- A distance piece on a robot's stepped elbow shaft, clamped between two tapered bearings 32 mm apart. One M30 locknut draws the whole stack together.
- Datum: the first bearing's face, z outward. The shaft is 50 mm thick up to z = 12, then 30 mm, with a 3 mm fillet in the step.
- The first bearing, 50 mm bore, may be touched only inside 56 mm diameter; the second, 30 mm bore, only inside 36 mm. Their cages need 4 mm of free depth beside them.
- Two lip seals turn on the piece: one for 60 mm at z = 9 to 16, one for 38 mm at z = 22 to 29, its lip near z = 26.5. With the piece on the shaft, both are pushed on from its far end, z = 32.
- Slow swinging in grease; no radial load.
- 300 a year.

The clamping force must go from bearing to bearing and never into the shaft's step. The sleeve is therefore 32 mm long, and its inner shoulder lies at z = 13, 1 mm clear of the step at 12. A 2 mm chamfer on that shoulder clears the shaft's fillet, which would otherwise hold the sleeve off its seat.

Outside, it follows the seals: 60 mm diameter from z = 6 to 14, a slope down to 56 mm at z = 18, then 38 mm to z = 28. Each end is reduced, to 56 and 36 mm, over the 4 mm that the cages need. The slope at the second end also leads the 38 mm lip on. The 60 mm lip comes over the edge at z = 18, where a mere 0.5 mm chamfer would start at 59 mm: too little to spread the lip, which might fold or be cut. The slope there starts at 56 mm instead, and reaches 60 mm at z = 14, still 2.5 mm short of the lip's track near z = 11.5.

The bores are 50.2 and 30.2 mm, a sliding fit, since the sleeve carries no radial load. It is turned from hollow C45 bar, with both bores in one chucking so that they share an axis. The steel takes a smooth surface for the lips, and at this slow swing needs no hardening.

The part in build123d (millimetres):

```python
"""Elbow sleeve."""

import math
from typing import NamedTuple
from build123d import *

def turned(*profile):
    """A solid about z from a closed profile of (radius, z) points."""
    with BuildPart(mode=Mode.PRIVATE) as part:
        with BuildSketch(Plane.XZ):
            with BuildLine():
                Polyline(*[p for p, q in zip(profile, profile[1:] + profile[:1]) if math.dist(p, q) > 1e-6], close=True)
            make_face()
        revolve(axis=Axis.Z)
    return part.part


class Pivot(NamedTuple):
    """A tapered roller bearing, with the collar that its lip seal runs on and the cap and shim that preload it."""
    bore: float
    outer: float
    width: float
    collar: float
    cap: float
    screw_circle: float
    screw: int
    shim: float  # its bore, and the cap's, which clear the cage
    nose: float  # the most that may bear on the cone's small end, inside the cage


ROD_PIVOT = Pivot(30, 55, 17, 38, 86, 72, 5, 48, 36)  # bearing 32006
ELBOW_PIVOT = Pivot(50, 80, 20, 60, 120, 102, 6, 72, 56)  # bearing 32010
CAP_SPIGOT = 6
CAP_FLANGE = 10
CAGE_ROOM = 4  # along the axis, beside a cone's small end
EYE_LIP = 12
ELBOW_FACE = 110
BELL_IN = -ELBOW_FACE - CAP_FLANGE - 4
ELBOW_STEP = ELBOW_FACE + 6  # where the elbow's shaft steps down for the bell crank
ELBOW_ROOT = 3  # fillet in that step, where the overhung journal bends most
BELL_FIRST = -BELL_IN + EYE_LIP


def nose(pivot, z):
    """Where a collar steps down to the cone that it meets at z; the slope leads the seal's lip on."""
    return [(pivot.collar / 2, z - CAGE_ROOM), (pivot.nose / 2, z - CAGE_ROOM + 1), (pivot.nose / 2, z)]


def sleeve_profile():
    """From the elbow's near bearing to the bell crank's first; a chamfer clears the shaft's fillet, and a slope leads the wide seal's lip on."""
    start, eased = ELBOW_FACE - CAP_SPIGOT, ELBOW_ROOT - 1
    wide, narrow, step, length = ELBOW_PIVOT.bore / 2 + 0.1, ROD_PIVOT.bore / 2 + 0.1, ELBOW_STEP + 1 - start, BELL_FIRST - start
    first = [(ELBOW_PIVOT.nose / 2, 0), (ELBOW_PIVOT.nose / 2, CAGE_ROOM), (ELBOW_PIVOT.collar / 2, CAGE_ROOM + 2), (ELBOW_PIVOT.collar / 2, step + 1), (ELBOW_PIVOT.nose / 2, step + 5)]
    return [(wide + 0.5, 0), *first, (ROD_PIVOT.collar / 2, step + 5), *nose(ROD_PIVOT, length), (narrow, length), (narrow, step + eased), (narrow + eased, step), (wide, step), (wide, 0.5)]


result = turned(*sleeve_profile())
```
